Operators open and shut a small valve by this wheel, often with gloves on. Datum: the lower face of the brass core round which it is moulded, z up.

- Core: flange 18 x 2, body 13 in diameter and 16 high, knurled to 14 between 4 and 12.5. Its lower face must stay bare, as it is the valve's stop.
- Bonnet neck: 19.5 in diameter, reaching up to 0, with a wider shoulder 17.7 below. The neck's bare length shall show the valve's position.
- Screw and washer on the core: 15 across, up to 22.
- Cap: disc 26.6 x 1.6, to lie flush. Its plug is 23.6 across and 13.5 long, with a bead 24.6 across, whose back slopes at 30° to the axis from 11 below the disc. It snaps in at any angle.
- Torque 8 N m.
- At most 85 across and 35 high.
- 3,000 a year, from a tool without side slides.

At 74 mm across, 8 N m takes 108 N at each side of the wheel. Six lobes, with hollows of 13.5 mm radius between them, give gloved fingers a hold. PA6 is tough enough for the grip and moulds firmly round the knurl.

The wheel is a shell of 2.5 mm, open below, with six thin ribs from the skirt out to the hollows. A 19 mm hub leaves 2.5 mm of nylon round the knurl. A 2 mm web joins it to a 32 mm skirt, which reaches 10 mm below the core and clears the neck by 3.75 mm. The neck that stays bare beneath it shows the position.

On top, a 27 mm recess takes the cap. Two lips at 11.9 mm radius, each 24° wide, overlap the cap's bead by 0.4 mm. Windows through the web below them let the lower half of the mould form their undersides, so the tool needs no slides.

The part in CadQuery (millimetres):

```python
"""Handwheel."""

import math
import cadquery as cq

WHEEL_D = 74
LOBES = 6
SCALLOP_R, SCALLOP_CENTRE, LOBE_CORNER_R = 13.5, 40.5, 1.5
RIM_Z, WHEEL_TOP, CROWN_R, CROWN_FLAT_D = 6.5, 24, 72, 32
SKIRT_D, SKIRT_Z, WELL_D, WELL_EDGE_R, WHEEL_EDGE_R = 32, -10, 27, 0.5, 1
WALL, RIB_T, RIB_Z, DRAFT, BORE_DRAFT = 2.5, 1.1, 10, 1, 0.6
HUB_D, HUB_TOP, WEB_Z, WEB_T, WEB_R = 19, 14, 4, 2, 0.6
INSERT_D, INSERT_H, INSERT_FLANGE_D, INSERT_FLANGE_T = 14, 16, 18, 2
INSERT_PLAIN_D, KNURL_Z, KNURL_TOP = 13, 4, 12.5
CAP_T = 1.6
PLUG_R = 11.8
BARB_Z = 11
BARB_SLOPE = 30
THROAT_D, CATCH_R, CATCH_ANGLE, CATCH_PRELOAD = 25.3, 11.9, 24, 0.05  # in the wheel
WINDOW_R, WINDOW_SPAN, WINDOW_ANGLE, SHUT_OFF = 12.9, 21, 28, 3  # in the wheel


def tan(degrees):
    return math.tan(math.radians(degrees))


def lean(height):
    """How far a moulded round wall leans over this height."""
    return height * tan(BORE_DRAFT)


def turned(points, angle=360):
    """Revolves a half section of (radius, z) points about z."""
    return cq.Workplane("XZ").polyline(points).close().revolve(angle, (0, 0, 0), (0, 1, 0))


def sectors(points, angle):
    """Revolves a half section through an angle, once across +x and once across -x."""
    sector = turned(points, angle).rotate((0, 0, 0), (0, 0, 1), -angle / 2)
    return sector.union(sector.rotate((0, 0, 0), (0, 0, 1), 180))


def insert_blank():
    """The knurled band is keyed in the plastic both ways; the mould shuts on the flange and on the plain nose."""
    flange = cq.Workplane("XY").circle(INSERT_FLANGE_D / 2).extrude(INSERT_FLANGE_T)
    nose = cq.Workplane("XY").circle(INSERT_PLAIN_D / 2).extrude(INSERT_H)
    # knurled to carry the wheel's torque, drawn plain
    band = cq.Workplane("XY", origin=(0, 0, KNURL_Z)).circle(INSERT_D / 2).extrude(KNURL_TOP - KNURL_Z)
    return flange.union(nose).union(band)


def wheel_form(inset=0):
    """The crowned six-lobed grip as a solid, or with an inset the hollow under it."""
    centre = WHEEL_TOP - math.sqrt(CROWN_R**2 - (CROWN_FLAT_D / 2) ** 2)
    outline = (
        cq.Sketch()
        .circle(WHEEL_D / 2 - inset)
        .parray(SCALLOP_CENTRE, 180 / LOBES, 360, LOBES)
        .circle(SCALLOP_R + inset, mode="s")
        .reset()
        .clean()
        .vertices()
        .fillet(LOBE_CORNER_R)
        .reset()
    )
    return (
        cq.Workplane("XY", origin=(0, 0, RIM_Z))
        .placeSketch(outline)
        .extrude(WHEEL_TOP - RIM_Z - inset, taper=DRAFT)
        .intersect(cq.Workplane("XY", origin=(0, 0, centre)).sphere(CROWN_R - inset))
        .faces("%SPHERE")
        .edges()
        .filter(lambda e: e.BoundingBox().zmax < WHEEL_TOP - inset - 1)
        .fillet(WHEEL_EDGE_R)
    )


def catch_z(radius):
    """The height in the wheel at which the sloping back of the cap's bead bears, at this radius."""
    return WHEEL_TOP - CAP_T - BARB_Z - (radius - PLUG_R + CATCH_PRELOAD) / tan(BARB_SLOPE)


def well():
    """The room under the cap, round the hub, less the two lips that hold the cap."""
    seat, floor, hub, throat = WHEEL_TOP - CAP_T, WEB_Z + WEB_T, HUB_D / 2, THROAT_D / 2
    crest, foot = catch_z(CATCH_R), catch_z(WINDOW_R)
    room = turned([(0, HUB_TOP), (hub, HUB_TOP), (hub + lean(HUB_TOP - floor), floor),
                   (throat - lean(seat - floor), floor), (throat, seat), (WELL_D / 2, seat),
                   (WELL_D / 2, WHEEL_TOP), (0, WHEEL_TOP)])
    room = room.faces("<Z").edges().fillet(WEB_R)
    return room.cut(sectors([(WINDOW_R, foot), (CATCH_R, crest), (WINDOW_R, 2 * crest - foot)], CATCH_ANGLE))


def windows():
    """Two pockets through the web, in which the mould forms the lips' undersides."""
    crest, foot = catch_z(CATCH_R), catch_z(WINDOW_R)
    room = sectors([(HUB_D / 2, WEB_Z), (WINDOW_R + lean(foot - WEB_Z), WEB_Z), (WINDOW_R, foot), (CATCH_R, crest),
                    (HUB_D / 2, crest)], WINDOW_ANGLE)
    # flats where the mould's halves meet
    flats = (
        cq.Workplane("XY", origin=(0, 0, WEB_Z))
        .rect(WINDOW_SPAN, SKIRT_D)
        .extrude(WHEEL_TOP, taper=-SHUT_OFF)
    )
    return room.cut(flats)


skirt, hub, under_crown = SKIRT_D / 2, HUB_D / 2, WHEEL_TOP - WALL / 2
rib_start, rib_end = skirt - WALL / 2, SCALLOP_CENTRE - SCALLOP_R

ribs = (
    cq.Workplane("XY", origin=(0, 0, RIB_Z))
    .polarArray((rib_start + rib_end) / 2, 180 / LOBES, 360, LOBES)
    .rect(rib_end - rib_start, RIB_T)
    .extrude(under_crown - RIB_Z, taper=-DRAFT)
    .intersect(wheel_form(WALL / 2))
)
core = turned([(0, SKIRT_Z), (skirt, SKIRT_Z), (skirt + lean(under_crown - SKIRT_Z), under_crown), (0, under_crown)])
wheel = (
    ribs.union(wheel_form().cut(wheel_form(WALL)))
    .union(core)
    .faces("<Z")
    .edges()
    .fillet(WHEEL_EDGE_R)
)

# room for the bonnet's neck
neck_room = (
    turned([(0, SKIRT_Z), (skirt - WALL + lean(WEB_Z - SKIRT_Z), SKIRT_Z), (skirt - WALL, WEB_Z), (hub, WEB_Z),
            (hub, INSERT_FLANGE_T), (0, INSERT_FLANGE_T)])
    .faces(">Z")
    .edges(cq.selectors.RadiusNthSelector(0))
    .fillet(WEB_R)
)

wheel = wheel.cut(neck_room).cut(well()).cut(windows()).cut(insert_blank())
wheel = wheel.faces(">Z").edges(cq.selectors.RadiusNthSelector(0)).fillet(WELL_EDGE_R)

result = wheel
```
